Around the test port of our leak detector the worktop has a 46 mm hole, partly closed by a rubber collar. Design the ring that covers this hole's edge and keeps the collar in place. It is in full view, gets wet, and has tools and parts put down on it, up to 20 kg.

Take the worktop's upper face as zero. The collar, 40 x 54 mm, lies flush with it in a recess. The port stands on rubber mounts and moves a little; the ring must stay 3 mm clear of it. The port is 40 mm across up to the worktop's face, narrows to 36 mm at 2 mm above it, and goes on at 36 mm to 25 mm. The clamp's wing nut sweeps down to 25 mm.

The worktop has three 4.5 mm holes at 120° on a radius of 33 mm. M4 screws come up through them and stand 4 mm proud. Yearly need: 600.

Tools and wet parts land on this ring, so it is solid 304L, turned, polished bright and passivated. A coating would chip here.

It is 78 mm across and 8 mm high, with a 1 mm chamfer round the top. Its flat underside starts at 46 mm and so overlaps the 54 mm collar by 4 mm all round, which holds it in its recess.

The opening is stepped. At the top it is 42 mm, 3 mm clear of the 36 mm neck. The lowest 5 mm are 46 mm wide, because the port is still 40 mm across at the worktop; a 42 mm bore all the way down would leave only 1 mm there. The lip starts 3 mm above the end of the port's slope, so it keeps its clearance when the port bounces.

The three M4 threads are blind and 5.2 mm deep. They take the 4 mm of screw with some to spare, and the visible face stays closed.

CAD program (build123d, mm):

```python
"""Inlet rose."""

import math
from build123d import *

ROSE_D = 78
ROSE_H = 8
ROSE_BORE = 42
INLET_HOLE = 46
ROSE_SCREW_R, ROSE_TAP, ROSE_RELIEF = 33, (5.2, 1.6), 5
X = (1, 0, 0)
Y = (0, 1, 0)
Z = (0, 0, 1)
ORIGIN = (0, 0, 0)
CUT = Mode.SUBTRACT
PITCH = {3: 0.5, 4: 0.7, 5: 0.8, 6: 1, 8: 1.25, 10: 1.5, 12: 1.75}


def seat(at=ORIGIN, way=Z, x=None):
    """The place whose z runs along way."""
    return Location(Plane(at, x_dir=x or (Y if abs(Vector(way).X) > 0.9 else X), z_dir=way))


def circle(r, count, z=0, start=0):
    return [(r * math.cos(a), r * math.sin(a), z) for a in (math.radians(start + 360 * k / count) for k in range(count))]


def outline(points):
    """A face through corners (u, v) or (u, v, radius)."""
    with BuildSketch(mode=Mode.PRIVATE) as sketch:
        flat = [p[:2] for p in points]
        turn = sum(a[0] * b[1] - a[1] * b[0] for a, b in zip(flat, flat[1:] + flat[:1]))
        Polygon(*(flat if turn > 0 else flat[::-1]), align=None)
        for u, v, r in (p for p in points if len(p) > 2 and p[2]):
            fillet(sketch.vertices().sort_by_distance((u, v, 0))[0], r)
    return sketch.sketch


def rod(d, places, way, length, mode=Mode.ADD):
    with Locations(*[seat(at, way) for at in places]):
        Cylinder(d / 2, length, align=(Align.CENTER, Align.CENTER, Align.MIN), mode=mode)


def drill(d, places, way, depth):
    rod(d, places, way, depth, CUT)


def tap(d, places, way, depth, pitch=None, spare=3):
    """Blind threads, drilled some pitches deeper."""
    pitch = pitch or PITCH[d]
    drill(d, places, way, depth)
    drill(d - pitch, places, way, depth + spare * pitch)


def turned(points, mode=Mode.ADD, at=ORIGIN):
    """Revolves corners (radius, z) about the upright axis through at."""
    revolve(Pos(at) * (Plane.XZ * outline(points)), Axis(at, Z), mode=mode)


r = ROSE_D / 2
with BuildPart() as p:
    turned([(ROSE_BORE / 2, ROSE_H), (r - 1, ROSE_H), (r, ROSE_H - 1), (r, 0), (INLET_HOLE / 2, 0), (INLET_HOLE / 2, ROSE_RELIEF), (ROSE_BORE / 2, ROSE_RELIEF)])
    tap(4, circle(ROSE_SCREW_R, 3), Z, ROSE_TAP[0], spare=ROSE_TAP[1])

result = p.part
```
